Left side of a gimbal frame, which also holds the servo that pitches the stage inside it. Datum: the gimbal's centre; x right, y forward, z up.
- Stage: it turns up to x = -30. Its 8 mm pin runs on the x axis in a 688 bearing (16 outside, 5 wide), inner face at x = -30.3.
- Cross bars: tongues 6 mm thick, centred on z = 0, from |y| = 34 outward; vertical M3 screws at x = -36.3, y = ±40.
- Servo: shaft toward +x at z = -36; case 20 wide, reaching 30.5 above the shaft. Its ears' outer faces lie at x = -51.3. From there the ears reach 2.5 inward, with a rib 0.8 higher, the case to x = -42.8 and, below z = -16, its cover to x = -39.3. The upper ear has 4.4 mm holes, slit to its edge, at y = ±5, z = -1. A clamp closes on it from outside with M2 screws at y = ±13.1, z = -11.5.
- The servo's lead is tied under the bar near y = 24.

Loads at stall: 111 N along y and 52 N down at the servo's gear (its teeth have a pressure angle of 25 degrees), and about 100 N back and 45 N up at the bearing. Fifty a year.

The bearing seat opens inward, the servo's seat outward and the joints to the ends. Laid on its inner face, a filament print could bridge the bearing seat and would need no supports in the other two, but its layers would lie across the pegs and the walls beside the servo, which the tooth force bends. So the bar is sintered in PA12, which is about as strong in every direction.

The beam is 12 mm wide and 18 high. Slots of 6.2 mm make a clevis at each end, so each M3 screw is held on both sides of the tongue.

A 24 mm boss holds the bearing in a blind seat with six narrow lands, which crush slightly and centre it. A slot 1 mm deeper clears the inner ring and admits a puller.

The servo's upper end sits in a U, 32 mm wide (34 beside the screws) and 21 deep with the beam behind it; its pocket is 9 deep in front of the beam and 12.5 below it. Narrow lands grip the case against the 111 N. One peg of 4.4 mm fills its ear hole and locates the servo; the other is 4.0, to forgive the spacing. The first alone can take the 52 N down, at under 4 MPa in shear. M2 nuts slide in from inside, and the servo shuts them in. A tunnel under the bar takes the cable tie.

CAD program (CadQuery, mm):

```python
"""Left bar."""

import math
import cadquery as cq

PLAY = 0.2  # a side, where printed pieces are pushed together
GAP = 0.3  # between faces that turn past each other
CRUSH, LANDS, LAND_W = 0.04, 6, 2  # narrow lands are crushed by so much, and by what the print strays
LEAD = 0.5  # lead-in chamfer
CLEAR = {2: 2.4, 2.5: 2.9, 3: 3.4, 4: 4.5, 6: 6.6}  # clearance holes
NUT = {2: (4, 1.6), 2.5: (5, 2), 3: (5.5, 2.4), 4: (7, 3.2), 6: (10, 5.2)}  # ISO 4032: across flats, height
NUT_PLAY = {2: 0.05, 3: PLAY, 4: PLAY, 6: PLAY}  # across a trap's flats; an M2 nut has little corner to be held by
B688 = (8, 16, 5)
TIE_WAY = (3.5, 1.8)
TIE_GRIP = 2  # half the width of what the lead tie holds
SERVO_NEAR, SERVO_FAR, SERVO_W = 10, 30.5, 20  # the case's ends from the output, and its width
SERVO_UP = 8.5
SERVO_COVER = 11.5
EAR_RIB = (4.5, 1.7, 0.8)  # on top of each ear: length, width, height
EAR_W = 18.5
EAR_T = 2.5
EAR_HOLE = 4.4
EAR_FAR = 35
EAR_ROW = 5
COARSE, PINION_TEETH, SECTOR_TEETH = 1.5, 12, 36
LEVEL_CENTRES = COARSE * (PINION_TEETH + SECTOR_TEETH) / 2
LIMB = 12
BOSS_D = 24
RIB = 6
BAR_Y = 34  # inner face of the front and rear bars
SIDE_TIE_Y = 24
STAGE_HALF = 30  # outer faces of the stage
SIDE_X = STAGE_HALF + GAP  # inner faces of the side bars
CORNER_X, CORNER_Y, SIDE_H = SIDE_X + LIMB / 2, BAR_Y + LIMB / 2, 18
NUT_SINK = 0.6
HOLD_L, HOLD_W, HOLD_NEAR, HOLD_FAR, CLAMP_L = 21, 32, 18, 36.7, 9  # servo holder and its clamp
HOLD_SCREW, HOLD_PAD = (-24.5, 13.1), (8, 5, 1)  # the bevelled pads on the sides: height, length, rise
HOLD_NUT = 3
HOLD_LANDS = (-27.8, -19.5)
HOLD_PEGS = (EAR_HOLE, EAR_HOLE - 2 * PLAY)  # one fills its slit eye in the ear and locates the servo; the other has play for what their distance strays
PEG_LEAD = LEAD + 0.002  # the rim of the thicker peg's tip stays just clear of the holder's end face
PITCH_EARS = SIDE_X + HOLD_L
SIDES = (1, -1)  # right, left


def both(half):
    return -half, half


def block(xs, ys, zs):
    centre = (sum(xs) / 2, sum(ys) / 2, sum(zs) / 2)
    return cq.Workplane("XY", origin=centre).box(abs(xs[1] - xs[0]), abs(ys[1] - ys[0]), abs(zs[1] - zs[0]))


def corners(size):
    """A nut trap's width across corners."""
    return (NUT[size][0] + NUT_PLAY[size]) / math.cos(math.pi / 6)


def fluted_seat(plane, d, depth, lead=LEAD):
    """A bore of six narrow lands that centre a ring or pin; the flutes between them take what is crushed, or the glue."""
    radius, out, flute = d / 2, 0.185 * d, d / 3
    spread = math.acos((radius**2 + out**2 - flute**2) / (2 * radius * out))  # half the angle of a flute's mouth
    pitch = 2 * math.pi / LANDS

    def polar(r, angle):
        return r * math.cos(angle), r * math.sin(angle)

    section = cq.Workplane(plane).moveTo(*polar(radius, -spread))
    for i in range(LANDS):
        turn = i * pitch
        section = section.threePointArc(polar(out + flute, turn), polar(radius, turn + spread)).threePointArc(
            polar(radius, turn + pitch / 2), polar(radius, turn + pitch - spread)
        )
    cone = cq.Solid.makeCone(radius + lead, radius - lead, 2 * lead).moved(cq.Location(plane))
    return section.close().extrude(depth), cq.Workplane(obj=cone)


def pivot_seat(body):
    """A blind seat for a 688 bearing. The slot behind it clears the inner ring and a puller's claws."""
    plane = cq.Plane(origin=(-SIDE_X, 0, 0), xDir=(0, 1, 0), normal=(-1, 0, 0))
    bore, lead_in = fluted_seat(plane, B688[1] - CRUSH, B688[2])
    slot = cq.Sketch().circle(B688[1] / 2 - 0.1).rect(B688[1] - 4, B688[1], mode="i")
    return body.cut(bore).cut(lead_in).cut(cq.Workplane(plane).placeSketch(slot).extrude(B688[2] + 1))


def tie_eye():
    """A tunnel that leads a cable tie round a half-round bar. The leads lie on the bar, along y."""
    width, height = TIE_WAY
    return (
        cq.Workplane("XZ", origin=(-CORNER_X, SIDE_TIE_Y + width / 2, -SIDE_H / 2))
        .circle(TIE_GRIP + height)
        .circle(TIE_GRIP)
        .extrude(width)
    )


def servo_grip(length):
    """A length of the U that holds a levelling servo by its far end, in the servo's own frame, from the ears' plane outward."""
    wall = SERVO_W / 2 + PLAY
    pad_h, pad_l, rise = HOLD_PAD
    pad = (
        cq.Workplane("XZ", origin=(HOLD_SCREW[0], -HOLD_W / 2, pad_l / 2))
        .rect(pad_h, pad_l)
        .workplane(offset=rise)
        .rect(pad_h - 2 * rise, pad_l - 2 * rise)
        .loft(ruled=True)
    )
    grip = (
        block((-HOLD_FAR, -HOLD_NEAR), both(HOLD_W / 2), (0, length))
        .edges("|Z and <X")
        .fillet(5)
        .union(pad)
        .union(pad.rotate((HOLD_SCREW[0], 0, 0), (HOLD_SCREW[0], 0, 1), 180))
        .cut(block((-SERVO_FAR - PLAY, 0), both(wall), (0, SERVO_COVER + 1)))
    )
    for x in HOLD_LANDS:  # lands with a lead-in grip the case, so that the tooth force cannot rock it
        for side in SIDES:
            grip_y = side * (SERVO_W / 2 - CRUSH)
            land = (
                cq.Workplane("YZ", origin=(x - LAND_W / 2, 0, 0))
                .polyline([(side * wall, 0), (grip_y, 1.5), (grip_y, SERVO_UP), (side * wall, CLAMP_L)])
                .close()
                .extrude(LAND_W)
            )
            grip = grip.union(land)
    return grip


def servo_holder(length):
    trap = (HOLD_NUT, HOLD_NUT + NUT[2][1] + GAP)
    rib_l, rib_w, rib_h = EAR_RIB
    holder = (
        servo_grip(length)
        .cut(block((-HOLD_FAR, -SERVO_FAR), both(EAR_W / 2 + PLAY), (0, EAR_T)))
        # the groove that takes the ribs on the servo's ears
        .cut(block((-SERVO_FAR - rib_l - PLAY, SERVO_NEAR + rib_l + PLAY), both(rib_w / 2 + PLAY), (EAR_T, EAR_T + rib_h + PLAY)))
    )
    for side, d in zip(SIDES, HOLD_PEGS):
        peg = (
            cq.Workplane("XY", origin=(-EAR_FAR, side * EAR_ROW, PLAY))
            .circle(d / 2)
            .extrude(EAR_T - PLAY)
            .faces("<Z")
            .chamfer(PEG_LEAD)
            .cut(block((-2 * HOLD_FAR, -HOLD_FAR), both(HOLD_W), (0, length)))
        )
        holder = holder.union(peg)

    screws = (
        cq.Workplane("XY")
        .pushPoints([(HOLD_SCREW[0], s * HOLD_SCREW[1]) for s in SIDES])
        .circle(CLEAR[2] / 2)
        .extrude(trap[1] + 2)
    )
    # the nuts go in from inside, and the servo shuts them in
    nuts = (
        cq.Workplane("YX", origin=(HOLD_SCREW[0], 0, trap[1]))
        .pushPoints([(s * HOLD_SCREW[1], 0) for s in SIDES])
        .polygon(6, corners(2))
        .extrude(trap[1] - trap[0])
    )
    way_in = block([HOLD_SCREW[0] + x for x in both((NUT[2][0] + NUT_PLAY[2]) / 2)], both(HOLD_SCREW[1]), trap)
    return holder.cut(screws).cut(nuts).cut(way_in)


PITCH_SERVO = cq.Location(cq.Plane(origin=(-PITCH_EARS, 0, -LEVEL_CENTRES), xDir=(0, 0, -1), normal=(1, 0, 0)))


def side_bar():
    """The left bar, with a clevis at each end."""
    ends = [(0, s * CORNER_Y) for s in SIDES]
    base = cq.Workplane("XY", origin=(-CORNER_X, 0, -SIDE_H / 2))
    bar = (
        base.slot2D(2 * CORNER_Y + LIMB, LIMB, 90)
        .extrude(SIDE_H)
        .cut(base.pushPoints(ends).circle(CLEAR[3] / 2).extrude(SIDE_H, combine=False))
    )
    for end in SIDES:
        bar = bar.cut(block(both(2 * CORNER_X), (end * (BAR_Y - 0.1), end * 2 * BAR_Y), both(RIB / 2 + 0.1)))
    nuts = (
        cq.Workplane("XY", origin=(-CORNER_X, 0, -SIDE_H / 2))
        .pushPoints(ends)
        .polygon(6, corners(3))
        .extrude(NUT_SINK)
    )
    boss = cq.Workplane("YZ", origin=(-SIDE_X, 0, 0)).circle(BOSS_D / 2).extrude(-LIMB)
    return bar.cut(nuts).union(boss)


bar = side_bar().union(cq.Workplane(obj=servo_holder(HOLD_L).val().moved(PITCH_SERVO)))
bar = pivot_seat(bar)
result = bar.cut(tie_eye())
```
